The rover's battery lies loose on the floor of its bay. I need something that holds it down and also gives the main circuit board a place above it.

Origin: middle of the bay, on the floor; y runs lengthwise. The pack is 130 mm wide in x, 154 mm long and 72 mm high, and weighs 3 kg. Its top may be pressed only through two foam pads, 100 × 20 × 3 mm, at y = ±42, squeezed by 1 mm. Four M4 studs stand at x = ±76.5, y = ±45. Other boards begin at x = ±85, and the bay's end walls are at y = ±80.

The board measures 120 × 136 mm, with M3 fixings at x = ±54 and y = -62, 0 and 62. Jolts reach 7 g, or 210 N from the pack. The bay is dry. One per rover, 200 a year.

One hat-shaped sheet does both jobs: its legs pass the pack, its feet take the studs and its flat top carries the board. It is laser-cut and folded from 1.5 mm S355.

The underside of the top is 74 mm above the floor: 72 for the pack plus 3 for a pad, less 1 of squeeze. The legs leave 1 mm on each side of the pack. The feet end at x = ±83, 2 mm short of the neighbouring boards.

The length, 140 mm, takes in the board's outer fixings at y = ±62. The six holes in the top are sized for pressed-in standoffs.

If all 210 N came at the middle of the 132 mm span, the top would see 6.9 N m over 52 mm³, about 132 MPa.

CAD program (CadQuery, mm):

```python
"""Battery strap."""

import cadquery as cq

STEEL = 1.5
CLEAR = {3: 3.4, 4: 4.5, 5: 5.5, 6: 6.6}
CLINCH_HOLE = {3: 4.2, 4: 5.4, 5: 6.4}
BATTERY, PAD, PAD_SQUEEZE = (130, 154, 72), (100, 20, 3), 1
STRAP_L, STRAP_X, STRAP_FOOT_X = 140, 67.5, 83
STRAP_STUDS = [(x, y) for x in (-76.5, 76.5) for y in (-45, 45)]
STRAP_H = BATTERY[2] + PAD[2] - PAD_SQUEEZE
MAIN_HOLES = [(x, y) for x in (-54, 54) for y in (-62, 0, 62)]


def pierce(z, places, diameter, depth):
    """Cutters for holes from this height upwards."""
    return cq.Workplane("XY", origin=(0, 0, z)).pushPoints(places).circle(diameter / 2).extrude(depth)


def hat(half_top, height, half_foot, length, t):
    """A hat section along y, with its feet on z = 0 and the underside of its top at this height."""
    flat, foot = half_top - 2 * t, half_top + t
    half = (
        cq.Workplane("XZ")
        .moveTo(0, height + t)
        .lineTo(flat, height + t)
        .tangentArcPoint((half_top, height - t), relative=False)
        .lineTo(half_top, 2 * t)
        .tangentArcPoint((foot, t), relative=False)
        .lineTo(half_foot, t)
        .lineTo(half_foot, 0)
        .lineTo(foot, 0)
        .tangentArcPoint((half_top - t, 2 * t), relative=False)
        .lineTo(half_top - t, height - t)
        .tangentArcPoint((flat, height), relative=False)
        .lineTo(0, height)
        .close()
        .extrude(length / 2, both=True)
        .edges("|Z and >X")
        .fillet(3)
    )
    return half.mirror("YZ", union=True)


strap = (
    hat(STRAP_X, STRAP_H, STRAP_FOOT_X, STRAP_L, STEEL)
    .cut(pierce(0, STRAP_STUDS, CLEAR[4], STEEL))
    .cut(pierce(STRAP_H, MAIN_HOLES, CLINCH_HOLE[3], STEEL))
)

result = strap
```
